Guard under two drone rotors; 40,000 a year.

Datum: the upper guard's top plane, midway between the rotors; x outward from the aircraft, z up.

- Rotors: at x 83, y ±55.5, 97.7 mm across. Blades reach down to z −14.0; the hubs' screw heads to −17.6, within 9.7 mm.
- Under the rotors no 12 mm finger may pass, nor reach a blade with 10 N.
- Bosses for 1.6 mm screws face down at z −11.8: (134.2, ±26), (127.7, ±96.1), (26, ±110.2); and at z −8: (55.5, 0), (27.5, ±62.5).
- Upper guard's rim: x 139, y ±115, corner radius 39; its lowest rail ends at z −11.8.
- Upper guard's ribs fork at (108.5, 0), with their underside at z −1.5, and rest on a post of this part.
- Frame overhead: slanting rails from (27.5, ±29) to (55.5, 0), underside at z −2.9; arms from the rotors toward the body, 18° off x, down to z −6.1. The motors' wires drop beside the body at y ±72 to ±80, down to z −10.8.
- Ground: z −22.5 at x 21, falling away outward.
- When folded, a gimbal sweeps all that lies inboard of a line from x 20.4, z −14.6 to x 22.7, z −21.2.
- The propellers' screws must stay reachable.

A finger pushing up is the hard case, because no post can stand in a rotor's path. The lattice lies as low as the ground allows, with its rib tops at z −18.9, so 4.9 mm remain under the blades. Ribs 2.3 mm deep give an estimated 2.5 N/mm, or about 12 N before a rib touches a blade. Ribs 1.5 mm deep would keep (1.5/2.3)³ = 28 % of that stiffness and fail at about 4 N.

Outer ribs are 1.5 mm wide and leave gaps of 9.8 mm at most. Beyond their fork at (108.5, 0), a rib along y 0 and one more pair of ribs close a triangle, which would else pass a finger through a 22 mm opening, 9 mm from the blade tips. One more rib inside each of the rail's bends, at (81, ±8), closes an opening that would be 12.1 mm.

The 10 N sets these gaps. A round 12 mm fingertip would sink 6 − √(6² − 5.95²) = 5.2 mm into an 11.9 mm gap, to z −16.0, and spread slender ribs, so it would meet a blade within 2 mm, at 5 N or less. Into 9.8 mm it sinks 6 − √(6² − 4.9²) = 2.5 mm, to z −18.7, and cross ribs at most 24.4 mm apart keep the long ribs from spreading. The tip then needs some 4.7 × 2.5 = 12 N to reach a blade. As the stiffness is an estimate, the first mouldings are to be tried with a round 12 mm probe at 10 N. The closer and added ribs cost some 4 g, and a little thrust.

Glass-filled nylon gives stiffness at low mass, and moulding forms lattice and posts together. Nine posts, 5.4 mm at their tips, carry the screws with sunk heads. Holes of 11.5 mm under the hubs admit a screwdriver. Left open, they would let a fingertip sink 4.3 mm and touch the turning screw heads, so a cross rib splits each into halves 5.15 mm wide. The propeller is turned by hand until a screw shows in each half. A fingertip sinks only 0.6 mm into a half, and rests 3.0 mm below the heads. A push of some 1.3 × 2.5 = 3 N brings the rib up to the heads, but still keeps the tip 2.3 − 0.6 = 1.7 mm below them. A lasting push would let the heads wear the rib through, which remains a risk. The inner lower edge is bevelled, 2.3 mm wide and 6.6 mm high, to pass the gimbal.

The part in build123d (millimetres):

```python
"""Lower cage."""

import functools
import math
from build123d import *

def both_ends(points):
    return [(x, way * y) for x, y in points for way in ((1, -1) if y else (1,))]


def both_sides(points):
    return [(way * x, y) for x, y in points for way in (1, -1)]


DRAFT = 1
CLEAR = 1.9
HEAD_ROOM = 3.4
BOSS = 3.6
BOSS_FLOOR = 1.2
ROTOR = (83, 55.5)
CAGE_IN, CAGE_OUT, CAGE_END, CAGE_R, CAGE_DEPTH = 21, 139, 115, 39, 21.2
CORNER = (CAGE_OUT - CAGE_R, CAGE_END - CAGE_R)
RIB_W, OUTER_RIB_W, RIB_H, DIVIDER_W = 1.2, 1.5, 1.5, 1.8  # no opening under a rotor is wider than 9.8 mm, so that a 12 mm fingertip sinks in by 2.5 mm at most
LOW_RIB_H, BLEND, POST_BLEND = 2.3, 0.8, 1.4  # the lower lattice has no post under a rotor, so its ribs are deep; radii where ribs and posts meet
MID_RAIL = (0.3, 1.8)
LOW_RAIL = (0, 2.2)
MID_RAIL_Z, LOW_RAIL_H = (-11.8, -10.4), 3
LOW_INNER_RAIL = (23.3, 25.1)
FOLD_BEVEL, ROOT_PLATE_Z = (2.3, 6.6), -12.5  # wide and high, so that the folded cage passes under the rolled gimbal; the plate's top, under the motor's wires
INNER_RIBS = [-16 + 13.4 * k for k in range(8)]  # X - Y of each rib; the last lies inside the rail's bend
OUTER_RIBS = [28.5 + 16 * k for k in range(7)]  # X - Y; the last lies beyond the fork
END_RIBS = [121.8 + 15.2 * k for k in range(7)]  # X + Y
CROSS_RIBS = [  # from, to; they tie the long ribs, so that a fingertip can't spread them
    ((27.5, 44.5), (72, 0)),
    ((37.25, 66.75), (104, 0)),
    ((75.85, 62.65), (123.5, 15)),  # passes under the propeller's hub
    ((91.85, 78.65), (138, 32.5)),
    ((107.85, 94.65), (138, 64.5)),
    ((52.5, 68.5), (98, 114)),
    ((28, 76), (66, 114)),
]
SPINE_RIB, ROOT_RIB_X = 13.2, 42  # X - Y of the rib from the pad to the corner; where the lower cage's innermost rib ends under the arm
HUB = (55.5, 0)
NOTCH = (27.5, 29)
SIDE_X = 27.5
SIDE_END = 57
LOOP_R = 9
LOOP_END = 7.5
CAGE_RAIL_X = 88.95
PAD_FLAT = 9.5
RIM_POSTS = [65], [87, 61, 12], [47, -47]  # at the ends (X), round the corners (degrees), along the side (Y)
POST_W, END_PLATE_W, SIDE_PLATE_W, SCREW_POST_W = 1.6, 7, 16, 4
RIM_SCREW_IN, RIM_SCREW_Y, RIM_SCREW_TURN, POST_D = 4.8, 26, 36, 5.4
END_SCREW = (26, CAGE_END - RIM_SCREW_IN)  # behind the end plate, where it ties the two lattices' free corners
FORK_POST, ROOT_POST, FRAME_BOSS_Z = (OUTER_RIBS[-2], 0), (27.5, 62.5), -8  # the first stands under the upper cage's fork
CAGE_GATE = (OUTER_RIBS[-3], 0)
FRAME_TOP = -0.3
FRAME_RAIL_H = 2.6
ARM_ANGLE = 18
STRUTS, STRUT_LEAN, STRUT_W = [-3, 6, 15, 24], 14, 1.1
PROP_HUB_D = 11.5


def rise(angle):
    return math.tan(math.radians(angle))


def polar(centre, radius, angle):
    return (centre[0] + radius * math.cos(math.radians(angle)), centre[1] + radius * math.sin(math.radians(angle)))


def face(points, plane=Plane.XY):
    """A flat polygon whose normal is its plane's."""
    turn = sum(a[0] * b[1] - a[1] * b[0] for a, b in zip(points, [*points[1:], points[0]]))
    return plane * Face(Wire.make_polygon([(*p, 0) for p in (points if turn > 0 else points[::-1])]))


def strip(a, b, width):
    """The plan of a straight rib from a to b."""
    side = Vector(a[1] - b[1], b[0] - a[0]).normalized() * width / 2
    return face([(p[0] + way * side.X, p[1] + way * side.Y) for p, way in ((a, 1), (b, 1), (b, -1), (a, -1))])


def block(x, y, z):
    """A box between pairs of coordinates."""
    return Solid.make_box(abs(x[1] - x[0]), abs(y[1] - y[0]), abs(z[1] - z[0]), Plane((min(x), min(y), min(z))))


def peg(at, root, tip, d, draft=DRAFT):
    """A boss, or the core pin of a hole, along Z: d across at its tip, and wider toward its root by the draft."""
    high = abs(tip - root)
    on = Plane((*at, root), z_dir=(0, 0, tip - root))
    return Solid.make_cone(d / 2 + high * rise(draft), d / 2, high, on) if draft else Solid.make_cylinder(d / 2, high, on)


def plan(x, y, z, radii=(0, 0)):
    """A level rectangle with corner radii at its front and its rear."""
    with BuildSketch() as outline:
        with Locations((sum(x) / 2, sum(y) / 2)):
            Rectangle(abs(x[1] - x[0]), abs(y[1] - y[0]))
        for end, radius in zip((0, -1), radii):
            if radius > 0:
                fillet(outline.vertices().group_by(Axis.Y)[end], radius)
    return outline.face().moved(Pos(0, 0, z)).outer_wire()


def pad(x, y, root, tip, radius=0, draft=DRAFT):
    """A rib, or the core of a pocket, along Z: x by y at its tip, and wider toward its root by the draft."""
    high = abs(tip - root)
    more = high * rise(draft)
    wide, long = abs(x[1] - x[0]) + 2 * more, abs(y[1] - y[0]) + 2 * more
    wedge = Solid.make_wedge(wide, high, long, more, more, wide - more, long - more).moved(Rot(90, 0, 0) * Pos(-wide / 2, 0, -long / 2))
    if radius:
        wedge = wedge.fillet(radius, wedge.edges().group_by(Axis.Z)[1])
    return wedge.moved(Pos(sum(x) / 2, sum(y) / 2, root) * Rot(0 if tip > root else 180, 0, 0))


def along_y(points, y):
    """A prism between two values of Y, from an outline in (X, Z)."""
    return Solid.extrude(face(points, Plane.XZ.offset(-min(y))), (0, abs(y[1] - y[0]), 0))


def with_mirror(shapes, plane=Plane.XZ):
    return [copy for shape in shapes for copy in (shape, shape.mirror(plane))]


def arm_y(x, off=0):
    """Y of the arm's centre line at x, or of a line beside it."""
    return ROTOR[1] + (ROTOR[0] - x) * rise(ARM_ANGLE) + off / math.cos(math.radians(ARM_ANGLE))


def cage_plan(inset):
    return Face(plan((-CAGE_OUT, CAGE_OUT - inset), (inset - CAGE_END, CAGE_END - inset), 0, (CAGE_R - inset,) * 2)) & face([(CAGE_IN, -200), (200, -200), (200, 200), (CAGE_IN, 200)])


def rail(insets):
    return (cage_plan(insets[0]) - cage_plan(insets[1])).face()


def rim_places():
    """Where the posts stand on the outline, each with X pointing out."""
    at_ends, at_corners, at_side = RIM_POSTS
    ends = [((x, CAGE_END), 90, POST_W) for x in at_ends] + [((CAGE_IN + END_PLATE_W / 2, CAGE_END), 90, END_PLATE_W)]
    corners = [(polar(CORNER, CAGE_R, turn), turn, wide) for turn, wide in [*((turn, POST_W) for turn in at_corners), (RIM_SCREW_TURN, SCREW_POST_W)]]
    side = [((CAGE_OUT, y), 0, wide) for y, wide in [*((y, POST_W) for y in at_side), (RIM_SCREW_Y, SCREW_POST_W), (-RIM_SCREW_Y, SCREW_POST_W), (0, SIDE_PLATE_W)]]
    return [(Pos(x, way * y) * Rot(0, 0, way * turn), wide) for (x, y), turn, wide in ends + corners for way in (1, -1)] + [(Pos(at), wide) for at, _, wide in side]


RIM_SCREWS = both_ends([(CAGE_OUT - RIM_SCREW_IN, RIM_SCREW_Y), polar(CORNER, CAGE_R - RIM_SCREW_IN, RIM_SCREW_TURN)])
LATTICE_SCREWS = RIM_SCREWS + both_ends([END_SCREW])
FRAME_SCREWS = both_ends([HUB, ROOT_POST])
CAGE_SCREWS = [(at, MID_RAIL_Z[0]) for at in LATTICE_SCREWS] + [(at, FRAME_BOSS_Z) for at in FRAME_SCREWS]


def inner_field(loop_x, width, loop_w, arm_off=0):
    """Plan of the ribs between body and motors, and of the rails round them."""
    border = [(SIDE_X, arm_y(SIDE_X, arm_off)), NOTCH, HUB, (loop_x, 0), (loop_x, ROTOR[1]), (ROTOR[0], arm_y(ROTOR[0], arm_off))]
    with BuildSketch() as ribs:
        add([strip((c, 0), (c + 100, 100), RIB_W) for c in INNER_RIBS])
        add(face(border), mode=Mode.INTERSECT)
        mirror(about=Plane.XZ)
    with BuildSketch() as rails:
        with BuildLine():
            Polyline((SIDE_X, ROOT_POST[1]), NOTCH, HUB)
            offset(amount=width / 2, kind=Kind.ARC)
        make_face()
        with BuildLine():
            FilletPolyline(HUB, (loop_x, 0), (loop_x, ROTOR[1] - LOOP_END), radius=LOOP_R)
            offset(amount=loop_w / 2 + 0.01, kind=Kind.ARC)
        make_face()
        mirror(about=Plane.XZ)
    return ribs.sketch, rails.sketch


def outer_field(arm_off, arm_w, inner_rail, inset):
    """Plan of the ribs outside the motors and at the ends."""
    spine_start = (ROTOR[0] - PAD_FLAT, ROTOR[0] - PAD_FLAT - SPINE_RIB)
    inner_x = sum(inner_rail) / 2
    with BuildSketch() as ribs:
        add([strip((s, 0), (0, s), OUTER_RIB_W) for s in END_RIBS])
        add(face([(inner_x, arm_y(inner_x, arm_off)), (spine_start[0], arm_y(spine_start[0], arm_off)), (150 + SPINE_RIB, 150), (inner_x, 150)]), mode=Mode.INTERSECT)
        add([strip((max(c, CAGE_RAIL_X), max(CAGE_RAIL_X - c, 0)), (c + 130, 130), DIVIDER_W if c in (OUTER_RIBS[0], FORK_POST[0]) else OUTER_RIB_W) for c in OUTER_RIBS])
        add(strip(spine_start, (SPINE_RIB + 130, 130), DIVIDER_W))
        add(strip((inner_x, arm_y(inner_x, arm_off)), (ROTOR[0] - 7, arm_y(ROTOR[0] - 7, arm_off)), arm_w))
        add(face([*((x, arm_y(x, arm_off - arm_w / 2 + 0.1)) for x in inner_rail), *((x, 130) for x in inner_rail[::-1])]))
        mirror(about=Plane.XZ)
        add(strip((CAGE_RAIL_X - 4, 0), (CAGE_OUT, 0), DIVIDER_W))
        with Locations(FORK_POST, CAGE_GATE):
            Circle(BOSS / 2)
        add(cage_plan(inset), mode=Mode.INTERSECT)
    return ribs.sketch


def rounded(wire):
    """An opening with a radius in each corner that has room for it."""
    edges, corners = wire.order_edges(), []
    for before, after in zip(edges, [*edges[1:], edges[0]]):
        turn = (before % 1).get_angle(after % 0)
        if turn > 25 and BLEND * rise(turn / 2) < 0.4 * min(before.length, after.length):
            corners.append(wire.vertices().sort_by_distance(before @ 1)[0])
    return wire.fillet_2d(BLEND, corners) if corners else wire


def blended(lattice):
    """A lattice's plan with its openings rounded. Slits are closed."""
    whole = lattice.face()
    return Face(whole.outer_wire(), [rounded(wire) for wire in whole.inner_wires() if Face(wire).area > 0.6 * BLEND * wire.length])


def post_blend(wide, z, way, insets):
    """The flare where a post meets a rail at z. The post goes up (way 1) or down from there."""
    with BuildSketch(Plane.YZ.offset(-insets[1])) as flare:
        with Locations((0, z + way * (POST_BLEND / 2 - 0.5))):
            Rectangle(wide + 1.7 * POST_BLEND, POST_BLEND + 0.6)
        with Locations(*both_sides([(wide / 2 + POST_BLEND - 0.05, z + way * POST_BLEND)])):
            Circle(POST_BLEND, mode=Mode.SUBTRACT)
    return Solid.extrude(flare.sketch.face(), (insets[1] - insets[0], 0, 0))


BESIDE_BODY = block((0, CAGE_IN), (-200, 200), (-2 * CAGE_DEPTH, 2))


def notch_wall(lean=0.8):
    """The thin wall over the slanting rail of the notch."""
    foot, top = 1 - CAGE_DEPTH, FRAME_TOP - FRAME_RAIL_H
    return Solid.make_loft([strip(NOTCH, HUB, wide).moved(Pos(0, 0, z)).outer_wire() for z, wide in ((foot, RIB_W + 2 * (top - foot) * rise(lean) - 0.1), (top, RIB_W - 0.1))], ruled=True)


def notch_windows():
    foot, top = LOW_RIB_H - CAGE_DEPTH, FRAME_TOP - FRAME_RAIL_H - RIB_W
    with BuildSketch(Plane.YZ) as windows:
        add(face([(POST_D / 2 + 1.5, foot), (NOTCH[1] - 2, foot), (NOTCH[1] - 2, top), (POST_D / 2 + 1.5, top)]))
        add([strip((y, foot - 1), (y + STRUT_LEAN, top + 1), STRUT_W) for y in STRUTS[:-1]], mode=Mode.SUBTRACT)
    return [Solid.extrude(window, (CAGE_OUT, 0, 0)) for window in windows.sketch.faces()]


def fold_bevel(more=0):
    (wide, high), floor = FOLD_BEVEL, -CAGE_DEPTH
    outline = [(CAGE_IN - wide, floor - high), (CAGE_IN + 2 * wide, floor - high), (CAGE_IN - wide, floor + 2 * high)]
    return along_y(outline, (-200, 200)).moved(Pos(more, 0, 0))


@functools.cache
def make_lower_cage():
    floor, arm_off = -CAGE_DEPTH, 2.5
    with BuildSketch() as lattice:
        add([*inner_field(CAGE_RAIL_X, DIVIDER_W, DIVIDER_W, arm_off), outer_field(arm_off, DIVIDER_W, LOW_INNER_RAIL, 1), rail(LOW_RAIL)])
        add(strip((CAGE_RAIL_X - LOOP_R, 0), CAGE_GATE, DIVIDER_W))
        add(with_mirror([strip(ROOT_POST, (SIDE_X, arm_y(SIDE_X, arm_off)), DIVIDER_W), strip((SIDE_X, SIDE_END), (ROOT_RIB_X, arm_y(ROOT_RIB_X, arm_off)), RIB_W)]))
        with Locations(*both_ends([ROTOR])):
            Circle(PAD_FLAT + 0.6)
            Circle(PROP_HUB_D / 2, mode=Mode.SUBTRACT)  # open under the propeller's screws
        with Locations(*(at for at, _ in CAGE_SCREWS)):
            Circle(POST_D / 2)
        add(with_mirror([strip(start, end, RIB_W) for start, end in CROSS_RIBS]))  # after the holes, as one rib splits each of them
    with BuildPart() as cage:
        extrude(rail(LOW_RAIL).moved(Pos(0, 0, floor)), amount=LOW_RAIL_H, dir=(0, 0, 1))
        for at, wide in rim_places():
            add(pad((-RIM_SCREW_IN if wide == SCREW_POST_W else -MID_RAIL[1], -MID_RAIL[0]), (0.12 - wide / 2, wide / 2 - 0.12), floor, MID_RAIL_Z[0]).moved(at))
            add(post_blend(wide, floor + LOW_RAIL_H, 1, (MID_RAIL[0], MID_RAIL[1])).moved(at))
        add(with_mirror(notch_wall().cut(*notch_windows(), block((0, CAGE_OUT), (-5, POST_D / 2), (FRAME_BOSS_Z - 0.2, 0))).solids()))
        add(with_mirror([pad((SIDE_X - 0.6, SIDE_X + 0.6), (ROOT_POST[1], arm_y(SIDE_X)), floor, FRAME_BOSS_Z)]))
        root_y = arm_y(SIDE_X, arm_off)
        add(with_mirror([pad((LOW_INNER_RAIL[0] + 0.3, SIDE_X + 0.5), (root_y - 0.5, root_y + 0.5), floor, ROOT_PLATE_Z), pad((SIDE_X - 0.55, SIDE_X + 0.55), (arm_y(SIDE_X) - 1, root_y), floor, ROOT_PLATE_Z)]))
        add(with_mirror([pad((END_SCREW[0] - 1.5, END_SCREW[0] + 1.5), (END_SCREW[1], CAGE_END - 1), floor, MID_RAIL_Z[0])]))
        add(peg(FORK_POST, floor + 1, -RIB_H, BOSS - 1, 0.7))
        add([peg(at, floor, top, POST_D) for at, top in CAGE_SCREWS])
        extrude(blended(lattice.sketch).moved(Pos(0, 0, floor)), amount=LOW_RIB_H, dir=(0, 0, 1))  # after the posts, as each step on the whole lattice is slow
        holes = [peg(at, floor, top - BOSS_FLOOR, HEAD_ROOM) for at, top in CAGE_SCREWS] + [peg(at, floor, top, CLEAR, 0) for at, top in CAGE_SCREWS]
        add([*holes, BESIDE_BODY, fold_bevel()], mode=Mode.SUBTRACT)
    return cage.part


result = make_lower_cage()
```
